The disc of a DN80 water valve needs a pivot at its foot. All heights are from the centre of the bore, downwards.

The disc has a plain 14 mm socket from 38.5 mm up to its floor at 21.5 mm. Next comes the rubber seat, with a 13.4 mm hole between 38 and 49 mm, then a bush of 14 mm bore from 49.1 to 74.1 mm. A screw plug closes the passage, with its inner end at 79.5 mm.

The pivot is pushed in from below before the plug is fitted. When the seat is changed, it has to come out the same way, though the rubber grips it and nothing can push from above. The shut disc puts 3.9 kN sideways on it at 16 bar; another shaft does the turning. Make allowance for wet service and 3,000 pieces a year.

Only side load matters here, so a plain round pin is enough. It is 13.97 mm in diameter and 57 mm long, which leaves 0.5 mm at the socket's floor and 0.5 mm at the plug; these two keep it in place.

From the hub face to the middle of the bush is 23.1 mm. Bending is then 3.9 kN x 23.1 mm over a section modulus of 268 mm³, about 340 MPa. Hardened stainless 420 bears that and resists the water. The pin is turned from bar, hardened and ground centreless.

Both ends taper by 0.6 mm over 1.5 mm, to enter the tight rubber hole and the bush. The lower end is tapped M6, 10 mm deep, so that a screw can pull the pin out.

The part in CadQuery (millimetres):

```python
"""Lower stem. The origin is the centre of the bore and z points up, so the brief's heights are negative here."""

import cadquery as cq

M6 = (6, 1, 5)
FOOT = 98
STEM_D = 14
PLUG_SEAT = 6
PLUG_L = 14
COPPER_T = 1.5
FLAT_Z = 38
SQUEEZE = 0.5  # of the liner by the disc
HUB_END = FLAT_Z + SQUEEZE
LOWER_SOCKET = 17
JOURNAL_D = STEM_D - 0.03
PULLER_TAP = 10
LOWER_TOP = LOWER_SOCKET - HUB_END - 0.5
PLUG_Z = PLUG_SEAT - FOOT - COPPER_T
LOWER_END = PLUG_Z + PLUG_L + 0.5


def drill_depth(thread, depth):
    return round(depth + 1.6 * thread[1], 1)


def tapped(body, face, thread, depth):
    """A blind thread into the middle of a face, with room under the tap."""
    body = body.faces(face).workplane(origin=(0, 0, 0)).hole(thread[0], depth)
    return body.faces(face).workplane(origin=(0, 0, 0)).hole(thread[2], drill_depth(thread, depth))


r = JOURNAL_D / 2
stem = (
    cq.Workplane("XZ")
    .polyline([(0, LOWER_END), (r - 0.6, LOWER_END), (r, LOWER_END + 1.5), (r, LOWER_TOP - 1.5), (r - 0.6, LOWER_TOP), (0, LOWER_TOP)])
    .close()
    .revolve(360, (0, 0, 0), (0, 1, 0))
)
stem = tapped(stem, "<Z", M6, PULLER_TAP)  # a screw draws it out, to change the liner

result = stem
```
